Two gripper fingers slide towards and away from each other on balls. This piece guides both. Datum: the centre of its seat, z up, x along the travel.

- Seat on the housing: 38 × 23.6 mm, M2.5 threads at (±13.5, ±8.7), two 3 mm dowels at (0, ±8.5) standing 2.5 high.
- Finger slides: 8.2 wide, underside at z 3.2, with end plates 9.1 wide. They enter from above.
- Balls: 2 mm, in rows along x at y ±4.4, z 5.7. End balls press with about 100 N at 45 degrees, up or down, and with twice that in one-sided grip.
- Levers reach up through the piece. Round them each finger has a 5.6 mm boss down to z 2.0, moving from x 8.3 to 11.7 on either side.
- A folded rubber cover lies close over the top edges.
- 5,000 a year; no play allowed.

Ball pressure decides the steel: 420 stainless at 55 HRC. The block has pockets, windows and a channel, so it is metal injection moulded. Seat, raceways and dowel holes are ground after hardening.

The channel is 9.4 mm wide with its floor at z 3, 0.2 below the slides. Each raceway is a gothic arch with flanks of 1.04 mm radius that meet the ball at 45 degrees, so one row holds the finger both up and down. The ends stay open for loading balls.

Windows of 9.6 × 6 mm leave each boss 0.3 mm at both ends of its travel. With the guide off the housing, they catch the bosses and keep the fingers in.

The block is 7.5 mm high. Screw heads sink into 3.5 mm counterbores, and the top edges are chamfered under the cover. Four pockets from below, 5.5 deep, even out the rails' walls for sintering.

The model, in build123d:

```python
"""Guide. With stock: the moulded blank, before its seat, raceways and dowel holes are ground."""

from math import cos, radians, sin, tan
from build123d import *

LEAD_IN = 0.3
DRAFT, SLIDE_DRAFT = 0.5, 0.25  # degrees, on metal injection mouldings: across, and along the raceways
ROOT_R = 0.5  # inside corners of hardened pieces
BODY_T = 23.6
HEAD_W = 38
PIVOT_X = 10
GUIDE_H, GUIDE_R, GUIDE_EDGE = 7.5, 1, 0.45  # the chamfered top edge lies under the boot's folds
CHANNEL_W, CHANNEL_Z = 9.4, 3
BALL_D = 2
BALL_Y = 4.4
RACE_Z = 5.7
RACE_R, RACE_CONTACT, RACE_SPAN = 1.04, 45, (17, 95)  # gothic arch: each flank's radius, contact angle and ends, in degrees
RACE_DEPTH = 1.2  # from the ball's centre to the floor of the grease groove between the flanks
WINDOW_L, WINDOW_W = 9.6, 6  # for the levers; their ends catch the fingers' bosses while the guide is off the body
BOLT_X = 13.5
BOLT_Y = 8.7
BOLT_GRIP = 4
BOLT_HOLE = 2.9
BOLT_BORE = 4.8
DOWEL_Y = 8.5
DOWEL_SLIP = 3.03
CORE_X, CORE_L, CORE_W, CORE_DEPTH = 6.4, 7, 3.6, 5.5  # pockets that even out the rails' walls
SIDES = (1, -1)


def turned(profile):
    """The solid of revolution about Z with this outline of (radius, z)."""
    with BuildPart(mode=Mode.PRIVATE) as solid:
        with BuildSketch(Plane.XZ) as half:
            Polygon(*profile, align=None)
        revolve(half.sketch, axis=Axis.Z)
    return solid.part


def ground_bore(d, depth, stock):
    """A bore down from z = 0 with a lead-in, less its stock for grinding."""
    mouth = d / 2 + LEAD_IN
    return turned([(0, stock), (mouth + stock, stock), (d / 2 - stock, -LEAD_IN - stock), (d / 2 - stock, -depth), (0, -depth)])


def slide_draft(run):
    return abs(run) * tan(radians(SLIDE_DRAFT))


def toward(way, flank, angle):
    return Vector(way * cos(radians(angle)), flank * sin(radians(angle)))


def flank_centre(side, opening, z, flank):
    """(y, z) of the centre of a raceway's upper (flank 1) or lower (-1) arc."""
    return Vector(side * BALL_Y, z) - toward(side * opening, flank, RACE_CONTACT) * (RACE_R - BALL_D / 2)


def raceway(side, opening, z, x, stock):
    """One raceway's section at x, sunk outward (opening 1, guide) or inward (-1, finger)."""
    way = side * opening
    upper, lower = ([flank_centre(side, opening, z, flank) + toward(way, flank, angle) * (RACE_R - stock)
                     for angle in (RACE_SPAN[0], RACE_CONTACT, RACE_SPAN[1])] for flank in SIDES)
    with BuildSketch(Plane.YZ.offset(x), mode=Mode.PRIVATE) as section:
        with BuildLine():
            ThreePointArc(upper)
            Line(upper[-1], lower[-1])
            ThreePointArc(lower[::-1])
            ThreePointArc(lower[0], (side * BALL_Y + way * (RACE_DEPTH - min(stock, stock / 3)), z), upper[0])
        make_face()
    return section.sketch


def raceways(opening, z, parting, stock):
    """Both raceways along X. The blank's have stock, which is thickest where the mould parts."""
    reach = HEAD_W / 2 + 1
    with BuildPart(mode=Mode.PRIVATE) as grooves:
        for side in SIDES:
            if stock:
                loft([raceway(side, opening, z, parting + run, stock + 0.04 - slide_draft(run)) for run in (-reach, 0, reach)], ruled=True)
            else:
                extrude(raceway(side, opening, z, parting, 0), amount=reach, both=True)
    return grooves.part


def raceway_mouths(opening, z, x, outward):
    """The lead-ins of both raceways, where they end at x."""
    with BuildPart(mode=Mode.PRIVATE) as mouths:
        for side in SIDES:
            loft([raceway(side, opening, z, x - outward * inset, inset - LEAD_IN) for inset in (0, 2 * LEAD_IN)])
    return mouths.part


def drafted_bar(stations, parting, width, z0, z1, way, radius=0):
    """A bar along X that narrows (way -1) or widens (1) away from the parting."""
    sections = []
    for x in stations:
        grow = 2 * way * slide_draft(x - parting)
        with BuildSketch(Plane.YZ.offset(x), mode=Mode.PRIVATE) as section:
            with Locations((0, (z0 + z1) / 2)):
                RectangleRounded(width + grow, z1 - z0 + grow, radius) if radius else Rectangle(width + grow, z1 - z0 + grow)
        sections.append(section.sketch)
    with BuildPart(mode=Mode.PRIVATE) as bar:
        loft(sections, ruled=True)
    return bar.part


stock = 0.0

seat = Plane.XY.offset(-stock)
with BuildPart() as guide:
    with BuildSketch(seat):
        RectangleRounded(HEAD_W, BODY_T, GUIDE_R)
    extrude(amount=GUIDE_H + stock, taper=DRAFT)
    chamfer(guide.faces().sort_by(Axis.Z)[-1].edges(), GUIDE_EDGE)
    # Channel and raceways
    add(drafted_bar((-HEAD_W / 2 - 1, 0, HEAD_W / 2 + 1), 0, CHANNEL_W, CHANNEL_Z, GUIDE_H + 1, 1, ROOT_R), mode=Mode.SUBTRACT)
    add(raceways(1, RACE_Z, 0, stock), mode=Mode.SUBTRACT)
    for end in SIDES:
        add(raceway_mouths(1, RACE_Z, end * HEAD_W / 2, end), mode=Mode.SUBTRACT)
    # Windows for the levers
    with BuildSketch(seat):
        with GridLocations(2 * PIVOT_X, 0, 2, 1):
            SlotOverall(WINDOW_L, WINDOW_W)
    extrude(amount=CHANNEL_Z + stock, taper=DRAFT, mode=Mode.SUBTRACT)
    # Core pockets
    with BuildSketch(seat):
        with GridLocations(2 * CORE_X, 2 * BOLT_Y, 2, 2):
            RectangleRounded(CORE_L, CORE_W, GUIDE_R)
    extrude(amount=CORE_DEPTH + stock, taper=DRAFT, mode=Mode.SUBTRACT)
    fillet([e for f in guide.faces().filter_by(Plane.XY) if abs(f.center().Z - CORE_DEPTH) < 1e-3 for e in f.edges()], ROOT_R)
    # Screw and dowel holes
    with Locations((0, 0, GUIDE_H)):
        with GridLocations(2 * BOLT_X, 2 * BOLT_Y, 2, 2):
            CounterBoreHole(BOLT_HOLE / 2, BOLT_BORE / 2, GUIDE_H - BOLT_GRIP)
    with Locations(*[Plane((0, side * DOWEL_Y, 0), z_dir=(0, 0, -1)) for side in SIDES]):
        add(ground_bore(DOWEL_SLIP, GUIDE_H, stock), mode=Mode.SUBTRACT)

result = guide.part
```
